Fingers and dropped screws must be kept out of a belt drive that hangs under a moving carriage plate. The plate's underside and the crucible shaft's axis are the datum. The large pulley, 100 mm over its flange, turns on that axis; the small one, 53 mm, is at x = 166 and shifts 3 mm either way to tension the belt. Both reach 44 mm down. A 58 mm nut on the shaft goes on lower still. The plate has M5 threads at x = 60 and 190, 70 mm either side of the centreline, and a 13 mm hexagon post hangs from it at x = 0, y = 78. Twenty guards a year, light enough for one hand.

A shallow tray closes the drive from below and from the sides. It is laser cut from 1.5 mm DC01 and folded, which needs no tooling at this number.

Inside it is 113 mm wide, so the large pulley's flange has 6 mm on each side. It runs from x = -58 to 216, which leaves 19 mm beyond the small pulley at full tension. The floor's upper face is 45.5 mm down, 1.5 mm below the pulleys. A 62 mm hole lets the 58 mm nut turn freely and is too narrow a gap for a finger.

Flanges along both sides reach out to y = 80 and carry four 5.5 mm holes. They start only at x = 40, clear of the hanging post. Elsewhere the walls stop 2 to 6 mm under the plate. The corners are left open, so the tray folds without welding, and powder coating protects it.

CAD program (OpenSCAD, mm):

```openscad
// Belt pan. Guards the crucible's belt from below.

$fn = 96;
eps = 0.01;

clear_5 = 5.5;  // clearance hole for M5

left = -58;
right = 216;
pan_half = 58;
pan_h = 47;
t = 1.5;
pan_bolts = [for (x = [60, 190], y = [-70, 70]) [x, y]];

wall_top = -6;
end_top = -2;
brim_start = 40;
brim_edge = 80;

// Extrudes an YZ profile from a to b along X.
module along_x(a, b) {
    translate([a, 0, 0])
        rotate([90, 0, 90])
            linear_extrude(b - a) children();
}

// Extrudes an XZ profile from a to b along Y.
module along_y(a, b) {
    translate([0, b, 0])
        rotate([90, 0, 0])
            linear_extrude(b - a) children();
}

// A block with its two lower corners rounded.
module trough(half, back, tips, r) {
    hull() {
        for (side = [-1, 1])
            translate([side * (half - r), back + r]) circle(r);
        translate([-half, tips - 1]) square([2 * half, 1]);
    }
}

// The section of a sheet folded to a U, inside radius t.
module channel(half, back, tips) {
    difference() {
        trough(half, back, tips, 2 * t);
        trough(half - t, back + t, tips + 1, t);
    }
}

// A block with its upper left corner rounded.
module bend(x, top, far, low, r) {
    hull() {
        translate([x + r, top - r]) circle(r);
        polygon([[x, low], [far, low], [far, top]]);
    }
}

// The section of the brim; its leg runs down into the side wall.
module brim() {
    low = wall_top - t;
    difference() {
        bend(pan_half - t, 0, brim_edge, low, 2 * t);
        bend(pan_half, -t, brim_edge + 1, low - 1, t);
    }
}

difference() {
    union() {
        along_x(left + 3 * t, right - 3 * t)
            channel(pan_half, -pan_h, wall_top);

        along_y(3 * t - pan_half, pan_half - 3 * t)
            translate([(left + right) / 2, 0])
                channel((right - left) / 2, -pan_h, end_top);

        for (side = [0, 1])
            mirror([0, side, 0])
                along_x(brim_start, right - 3 * t) brim();
    }

    translate([0, 0, -pan_h - eps])
        cylinder(d = 62, h = pan_h + 2 * eps);

    for (at = pan_bolts)
        translate([at[0], at[1], -t - eps])
            cylinder(d = clear_5, h = t + 2 * eps);
}
```
